In curved thinning shears, the toothed blade decides how much hair is taken: here more than half at each close, over at least 75 mm. Its datum is the pivot axis at the inner face, with x toward the tip and y toward the tooth ends. The shut plain blade has its edge at y = -1.1 mm up to x = 20 mm, rising to 0.3 mm near its point, 97 mm along the face; its face curves away from the comb's outer side to a 210 mm radius beyond x = 20 mm. The pivot screw has a square, 3.16 mm across flats and 4 mm across corners, which must turn with this blade. On the outer side sit two 8 mm disc springs, 0.96 mm high together, then a 9.2 mm click plate, 0.4 mm thick, and a dial hub 2.7 mm above the inner face. The springs press with 52 to 84 N. A handle joins at x = -23 mm, y = 0.7 to 6.4 mm. We need 3,000 a year, for damp use.

Slots with a 0.6 mm mouth at a 2.5 mm pitch leave tooth ends 1.9 mm broad, which take 76 % of the width. Behind the mouth each slot widens to about 1.6 mm and ends round, so the spared hair has room beyond the plain edge. There are 35, over 85 mm.

The blade is laser cut with its slots from 3 mm plate of 420 stainless, rolled, hardened to 55 HRC and ground to 2.8 mm. The outer face slopes at 16 degrees down to tooth ends 0.5 mm thick, which are ground to a 60 degree edge.

A 9.6 mm recess takes the springs and the click plate, and leaves a 1.2 mm web, which the relief ground on the inner face thins to 1 mm toward the back. The 3.2 mm square hole in it is broached while the steel is soft. When free, the blade is curved 2 degrees more than its mate, to keep the crossing edges pressed.

The part in FreeCAD (millimetres):

```python
"""Comb blade. The origin is the pivot axis at the inner face, but the tip points toward -X.

It is drawn as fitted, without the 2 degrees of extra curve that it has when free.
"""

import math

import FreeCAD as App
import Part
from FreeCAD import Vector

PLATE, FACE_STOCK, EDGE_STOCK = 3, 0.2, 0.2
BLADE_T = PLATE - FACE_STOCK
FLAT, CURVE_R, BLANK_END = 20, 210, 99
LAND, RELIEF, RIDE = 0.5, 1, 8
RIDE_END, TANG_RELIEF = 17, 0.15  # behind the ride the tang is ground back, so that only hard steel bears
BACK = [(-15.5, 5), (0, 6.3), (30, 7), (65, 6.3), (BLANK_END, 4.5)]  # station, distance from the centre line
TANG_W, HEEL_R, EDGE_R, PLUNGE_R = 6.8, 2, 1.5, 2
RECESS_D = 9.6
COMB_WEB = 1.2
COMB_TIP, COMB_NOSE_Y, COMB_NOSE_R = 97.5, -1, 5
TOOTH_LINE = (TANG_W, 1.8)  # at the pivot, at the blank's end
TEETH, FIRST_SLOT, LAST_SLOT = 35, 9.8, 95
ROOT_LINE, ROOT_W, BELLY_W, MOUTH_W = (-1.9, -1.1), 1.2, 1.6, 0.6
TOOTH_PLUNGE, TOOTH_LAND, TOOTH_BEVEL, TOOTH_ANGLE = 9, 0.5, 16, 60
SQUARE = 3.2  # keys the screw
WELD_X = 23  # the butt weld
HEEL = (-BACK[0][0], -BACK[0][1])
NECK_OUT = (26, 6.4)
NECK_IN = (26.5, 3.3)
WELD_OUT, WELD_IN = [(WELD_X, a[1] + (b[1] - a[1]) * (WELD_X - a[0]) / (b[0] - a[0])) for a, b in (((0, TANG_W), NECK_OUT), (HEEL, NECK_IN))]
SLOTS = [FIRST_SLOT + (LAST_SLOT - FIRST_SLOT) * k / (TEETH - 1) for k in range(TEETH)]


def station(s):
    """The frame on the inner face at a station."""
    angle = -math.degrees(max(s - FLAT, 0) / CURVE_R)
    centre = App.Placement(Vector(-min(s, FLAT), 0, -CURVE_R), App.Rotation(Vector(0, 1, 0), angle))
    return centre * App.Placement(Vector(0, 0, CURVE_R), App.Rotation())


def on_blade(s, y=0, h=0):
    return station(s).multVec(Vector(0, y, h))


def edge_y(line, s):
    """An edge runs straight along the flat and falls away toward the tip."""
    return line[0] + (line[1] - line[0]) * (max(s - FLAT, 0) / (BLANK_END - FLAT)) ** 2


def arc_middle(start, end):
    """The middle of the arc that leaves start in the direction of -x and runs to end."""
    dx, dy = start[0] - end[0], end[1] - start[1]
    chord = math.hypot(dx, dy)
    return (start[0] - chord / 2, start[1] + chord / 2 * dy / (chord + dx))


def round_heel(back):
    """The back from the heel's round on, and the round's start and middle, coming from the weld."""
    heel = Vector(*HEEL)
    neck = (Vector(*WELD_IN) - heel).normalize()
    neck_normal = Vector(-neck.y, neck.x)
    low, high = back.FirstParameter, back.getParameterByLength(0.5 * back.Length)
    for _ in range(60):
        u = (low + high) / 2
        tangent = back.tangentAt(u)
        back_normal = Vector(tangent.y, -tangent.x)
        centre = back.valueAt(u) + back_normal * HEEL_R
        if (centre - heel).dot(neck_normal) < HEEL_R:
            low = u
        else:
            high = u
    start = centre - neck_normal * HEEL_R
    middle = centre - (neck_normal + back_normal).normalize() * HEEL_R
    end = back.getParameterByLength(0.999 * back.Length)  # the nose takes the last of the back
    return back.Curve.toShape(u, end), start, middle


def blade_plan(line):
    """Back, heel and tang of the blade above the ride, and its edge."""
    root, end = (y + EDGE_STOCK for y in line)
    edge_start, edge_end = Vector(-FLAT, root), Vector(on_blade(BLANK_END).x, end)
    curve = Part.BSplineCurve()
    curve.interpolate([Vector(on_blade(s).x, -y) for s, y in BACK])
    back, heel_start, heel_middle = round_heel(curve.toShape())
    return Part.Wire([
        back,
        Part.makeLine(back.valueAt(back.LastParameter), edge_end),
        Part.Arc(edge_end, Vector(*arc_middle(edge_start, edge_end)), edge_start).toShape(),
        Part.makePolygon([edge_start, Vector(0, TANG_W), Vector(*WELD_OUT), Vector(*WELD_IN), heel_start]),
        Part.Arc(heel_start, heel_middle, back.valueAt(back.FirstParameter)).toShape(),
    ])


def curved_plate():
    """The plate, flat round the pivot and rolled to one radius beyond."""
    y = -2 * TANG_W
    (inner_mid, inner_end), (outer_mid, outer_end) = [
        [on_blade(s, y, h) for s in ((FLAT + BLANK_END) / 2, BLANK_END + 5)]
        for h in (0, BLADE_T)
    ]
    inner_bend, outer_bend = Vector(-FLAT, y, 0), Vector(-FLAT, y, BLADE_T)
    wire = Part.Wire([
        Part.Arc(inner_bend, inner_mid, inner_end).toShape(),
        Part.makeLine(inner_end, outer_end),
        Part.Arc(outer_end, outer_mid, outer_bend).toShape(),
        Part.makePolygon([outer_bend, Vector(WELD_X + 1, y, BLADE_T), Vector(WELD_X + 1, y, 0), inner_bend]),
    ])
    return Part.Face(wire).extrude(Vector(0, 4 * TANG_W, 0))


def nose(y, r):
    """What lies beyond a blade's round end, whose tip is at x = 0."""
    block = Part.makeBox(1.5 * r, 4 * TANG_W, 4 * PLATE, Vector(-r, -2 * TANG_W, -2 * PLATE))
    return block.cut(Part.makeCylinder(r, 5 * PLATE, Vector(r, y, -2.5 * PLATE)))


def tooth_bevel_trace():
    """The plane square to the comb's long bevel, and the bevel's trace in it from the plunge to the tip."""
    plane = App.Placement(Vector(0, TOOTH_LINE[0], TOOTH_LAND), App.Rotation(Vector(1, 0, 0), 90 - TOOTH_BEVEL))
    end = plane.inverse().multVec(on_blade(BLANK_END, TOOTH_LINE[1], TOOTH_LAND))
    return plane, [(-TOOTH_PLUNGE, 0), (-FLAT, 0), (end.x, end.y)]


def tooth_bevel():
    """What is taken off the comb's outer face to thin the teeth toward their ends."""
    plane, (plunge, bend, end) = tooth_bevel_trace()

    def at(x, y):
        return Vector(x, y, -3 * TANG_W)

    plunge_end = at(plunge[0] + PLUNGE_R, plunge[1] + PLUNGE_R)
    plunge_middle = at(
        plunge[0] + PLUNGE_R * math.sqrt(0.5),
        plunge[1] + PLUNGE_R * (1 - math.sqrt(0.5)),
    )
    wire = Part.Wire([
        Part.makeLine(at(*bend), at(*plunge)),
        Part.Arc(at(*plunge), plunge_middle, plunge_end).toShape(),
        Part.makePolygon([plunge_end, at(plunge[0] + PLUNGE_R, PLATE), at(end[0], PLATE), at(*end)]),
        Part.Arc(at(*end), at(*arc_middle(bend, end)), at(*bend)).toShape(),
    ])
    bevel = Part.Face(wire).extrude(Vector(0, 0, 6 * TANG_W))
    bevel.Placement = plane
    return bevel


def loft_along(places, profile):
    """A loft through the same profile at each (station, y, height)."""
    wires = [Part.makePolygon([on_blade(s, y + u, h + v) for u, v in profile], True) for s, y, h in places]
    return Part.makeLoft(wires, True, False, False, 8)


def ground_bevel(line, start, land, angle):
    """What the wheel takes off along an edge: a slope that rises from the land toward the outer face."""
    rise = math.tan(math.radians(angle))
    run = 2 * PLATE / rise
    stations = (start, *range(FLAT - 4, BLANK_END, 4), BLANK_END)
    return loft_along(
        [(s, edge_y(line, s), land) for s in stations],
        [(1, -rise), (1, run * rise), (-run, run * rise)],
    )


def land_line(line):
    """Where the relief begins, as (station, y): slantwise across the tang in front of the ride, then along the edge."""
    return [(-RIDE, -TANG_W), *[(s, edge_y(line, s) - LAND) for s in (*range(0, BLANK_END, 4), BLANK_END)]]


def relief(line):
    """What is ground off the inner face, so that the blades touch only where their edges cross and at the ride."""
    rise, run = math.tan(math.radians(RELIEF)), 2.5 * TANG_W
    profile = [(1, -rise), (-run, run * rise), (-run, -1)]
    places = [(s, y, 0) for s, y in land_line(line)]
    across, along = (loft_along(stretch, profile) for stretch in (places[:2], places[1:]))
    return across.fuse(along)


def slot(s):
    """A slot with a round root, a belly for the spared hair and a narrow mouth."""
    root, mouth = edge_y(ROOT_LINE, s), edge_y(TOOTH_LINE, s)
    belly = (2 * root + mouth) / 3

    def at(x, y):
        return Vector(x, y, -2 * PLATE)

    side = Part.Arc(at(MOUTH_W / 2, mouth), at(BELLY_W / 2, belly), at(ROOT_W / 2, root)).toShape()
    tangent = side.tangentAt(side.LastParameter)
    bottom = root + ROOT_W / 2 * tangent.y / (1 - tangent.x)  # the root's round runs on smoothly from the side
    wire = Part.Wire([
        side,
        Part.Arc(at(ROOT_W / 2, root), at(0, bottom), at(-ROOT_W / 2, root)).toShape(),
        Part.Arc(at(-ROOT_W / 2, root), at(-BELLY_W / 2, belly), at(-MOUTH_W / 2, mouth)).toShape(),
        Part.makePolygon([
            at(-MOUTH_W / 2, mouth),
            at(-MOUTH_W / 2, mouth + 1),
            at(MOUTH_W / 2, mouth + 1),
            at(MOUTH_W / 2, mouth),
        ]),
    ])
    cutter = Part.Face(wire).extrude(Vector(0, 0, 4 * PLATE))
    cutter.Placement = station(s)
    return cutter


def faces_out(face):
    """Whether a face belongs to the blade's outer side."""
    u0, u1, v0, v1 = face.ParameterRange
    return face.normalAt((u0 + u1) / 2, (v0 + v1) / 2).z > 0.9


def runs_lengthwise(edge):
    return abs(edge.tangentAt((edge.FirstParameter + edge.LastParameter) / 2).x) > 0.5


def blade_blank(line, web):
    """A curved blade, rounded on its outer side and relieved on its inner, with a recess at the pivot."""
    plan = blade_plan(line)
    plan.translate(Vector(0, 0, -CURVE_R))
    blank = curved_plate().common(Part.Face(plan).extrude(Vector(0, 0, 2 * CURVE_R)))
    edges = [edge for face in blank.Faces if faces_out(face) for edge in face.Edges if runs_lengthwise(edge)]
    blank = blank.makeFillet(EDGE_R, edges)
    blank = blank.cut(relief(line))
    blank = blank.cut(
        Part.makeBox(2 * (WELD_X - RIDE_END), 4 * TANG_W, 2 * TANG_RELIEF, Vector(RIDE_END, -2 * TANG_W, -TANG_RELIEF))
    )
    return blank.cut(Part.makeCylinder(RECESS_D / 2, 2 * (BLADE_T - web), Vector(0, 0, web)))


slots = Part.makeCompound([slot(s) for s in SLOTS])

tip = nose(COMB_NOSE_Y, COMB_NOSE_R)
tip.Placement = station(COMB_TIP)

blade = blade_blank(TOOTH_LINE, COMB_WEB)
blade = blade.cut(tip)
blade = blade.cut(tooth_bevel())
blade = blade.cut(ground_bevel(TOOTH_LINE, FIRST_SLOT, 0, TOOTH_ANGLE))
blade = blade.cut(slots)
blade = blade.cut(Part.makeBox(SQUARE, SQUARE, 2 * PLATE, Vector(-SQUARE / 2, -SQUARE / 2, -PLATE)))

result = blade
Part.show(result)
```
